The top of a toy robot's torso needs a platform that carries the head in the middle and an arm at each side. Datum: its centre, x forward, y to the left, in mm.

- Two M4 neck screws pass through at (0, ±10), with the torso's brackets clamped below.
- Each shoulder is bolted on with M4 screws at (±10, 30) and (±10, −30), over 9 mm washers.
- Further out, nuts at (±10, ±40) hang down to below your top face. Their corners reach in to y = ±36 and must turn freely.

An arm with its shoulder and load weighs about 0.75 N and acts at y = ±50; a child's push may add 1 N there. Below, the torso's edge is 2.2 lower than your underside. Builders will want to bolt other 10 mm grid pieces here. We need 50,000 a year.

The nuts set the length. Holes at ±30 with half a pitch beyond them end the deck at ±35, which clears the nut corners by about 1 mm. Screws at x = ±10 make it 30 mm wide in the same way.

I fill the whole 70 × 30 mm with a 3 × 7 grid of 4.2 mm holes, so builders can add pieces wherever the neck, the shoulders and the torso's edge leave room. The holes take up to 42% of the width, but the deck can spare it. Bending is greatest at the neck screws: 1.75 N × 40 mm = 70 N mm. Three holes across leave 17.4 mm of steel; at 0.7 mm thick that is 1.42 mm³ and about 49 N/mm², a quarter of DC01's yield.

It stays flat, without folded edges, so nothing gets in the way of washers, brackets or nuts. It is pierced and blanked from coil, tumbled to take off the burr, and nickel plated. Corners have a 1.5 mm radius.

The model, in CadQuery:

```python
"""Deck."""

import cadquery as cq

PITCH = 10
HOLE = 4.2
T = 0.7
PLATE_R = 1.5
ACROSS, ALONG = 3, 7

result = (
    cq.Workplane("XY")
    .box(ACROSS * PITCH, ALONG * PITCH, T, centered=(True, True, False))
    .edges("|Z")
    .fillet(PLATE_R)
    .cut(
        cq.Workplane("XY")
        .rarray(PITCH, PITCH, ACROSS, ALONG)
        .circle(HOLE / 2)
        .extrude(T)
    )
)
```
